- Two equal weights on the keel's lower end help a buoy to right itself. Together they should weigh at least 7 kg.
- Datum: the centre of the end plate's upper face.
- The plate is 184 mm in diameter. It has four 11 mm holes for M10 bolts at a radius of 76 mm, at 45° to the main axes.
- A tube of 101.6 mm outside diameter rises from the plate's centre. It is already welded at both ends when the weights are fitted.
- Water holes in the tube start 82 mm above the plate and must stay open above the bolts' nuts.
- The mooring hangs from the plate, not from the weights.
- Under water, next to stainless steel; a zinc anode is fitted to the plate. The tip of its M6 screw stands 3.7 mm out of the plate's upper face, on the X axis at x = -64 mm.
- 60 pieces a year.

Since the tube is welded at both ends, a closed ring could never go on. Each weight is therefore half a ring, pushed in from the side and held by two bolts.

Mild steel is the cheap way to buy mass, and the part carries no load but its own weight. It is flame-cut from 50.8 mm plate, drilled for the bolts in a jig and painted. In brackish water, the anode protects it where the paint is damaged, but only through metal contact. The paint is therefore scraped off under one nut's washer on each half.

The outside diameter is 200 mm and the bore 110 mm, which leaves 4 mm round the tube. Each half has about 10,300 mm² of area, so 10,300 × 50.8 mm × 7.85 g/cm³ gives 4.1 kg, or 8.2 kg for the pair. At 50.8 mm high, it leaves 31 mm for washers and nuts below the water holes. The halves stand 10 mm apart, which leaves 2 mm on either side of the anode's screw, and their corners are rounded to 4 mm.

CAD program (build123d, mm):

```python
"""Ballast. Half a ring, which lies on the end plate and carries none of the mooring's pull."""

import math
from build123d import *

DIAGONALS = (45, 135, 225, 315)
BALLAST_D, BALLAST_BORE, BALLAST_H, BALLAST_GAP, BALLAST_BOLT_R, BALLAST_HOLE = 200, 110, 50.8, 10, 76, 11


def polar(r, angle):
    return r * math.cos(math.radians(angle)), r * math.sin(math.radians(angle))


with BuildPart() as part:
    with BuildSketch() as outline:
        Circle(BALLAST_D / 2)
        Circle(BALLAST_BORE / 2, mode=Mode.SUBTRACT)
        with Locations((0, BALLAST_GAP / 2)):
            Rectangle(BALLAST_D, BALLAST_D, align=(Align.CENTER, Align.MIN), mode=Mode.INTERSECT)
        fillet(outline.vertices(), 4)
    extrude(amount=BALLAST_H)
    with Locations(*[polar(BALLAST_BOLT_R, a) for a in DIAGONALS[:2]]):
        Hole(BALLAST_HOLE / 2)

result = part.part
```
